- Closes an opening in the flat top of a robot's front cover. It lets out a speaker's sound and some warm air, and keeps things from falling in.
- Datum: centre of the opening, on the cover's upper face.
- Opening: 46 x 198 mm with 3 mm corners, in painted steel sheet.
- A raised wall stands 33 mm from the centre line on one long side. The cover's outer edge is 34.5 mm away on the other.
- The 2 W speaker lies 17 mm below, towards one end.
- Protection IP20: no finger may get in, and small screws should stay out.
- Hands touch it and may lean on it. It is in plain view beside white paint.
- Dry indoor air, wiped clean.
- 300 a year.

Hands and cleaning would soon wear paint off the rims of many small holes, so the plate is bare 304 stainless, 1.5 mm thick, laser-cut and brushed.

At 58 x 210 mm it overlaps the opening by 6 mm all round, a rim wide enough to glue, so no screw heads show. It still keeps 4 mm from the raised wall and 5.5 mm from the cover's edge.

The holes are 3 mm, far below a finger's size, and stop most small screws. Five rows of 24 at 8 mm pitch make 120 holes and about 850 mm² of open area. The whole pattern, 35 x 187 mm, lies inside the opening, so none is blocked by the rim. The 5 mm webs between holes keep the plate stiff under a hand. Cut edges are broken by 0.3 mm.

CAD program (FreeCAD, mm):

```python
"""Vent plate."""

import FreeCAD as App
import Part
from FreeCAD import Vector

SHEET_BREAK = 0.3
SKIN = 1.5
PLATE_W = 58
FRONT_PLATE_L = 210
VENT_D, VENT_PITCH = 3, 8


def vent_plate():
    plate = Part.makeBox(PLATE_W, FRONT_PLATE_L, SKIN, Vector(-PLATE_W / 2, -FRONT_PLATE_L / 2, 0))
    plate = plate.makeFillet(2, [e for e in plate.Edges if e.BoundBox.ZLength > SKIN / 2])
    vents = [
        Part.makeCylinder(VENT_D / 2, SKIN, Vector((i - 2) * VENT_PITCH, (j - 11.5) * VENT_PITCH, 0))
        for i in range(5)
        for j in range(24)
    ]
    return plate.cut(vents).Solids[0]


blank = vent_plate()
t = SKIN

# every edge of the top and bottom faces; the upright edges are only t long
square = [edge for edge in blank.Edges if edge.Length > 1.1 * t]

result = blank.makeChamfer(SHEET_BREAK, square)
Part.show(result)
```
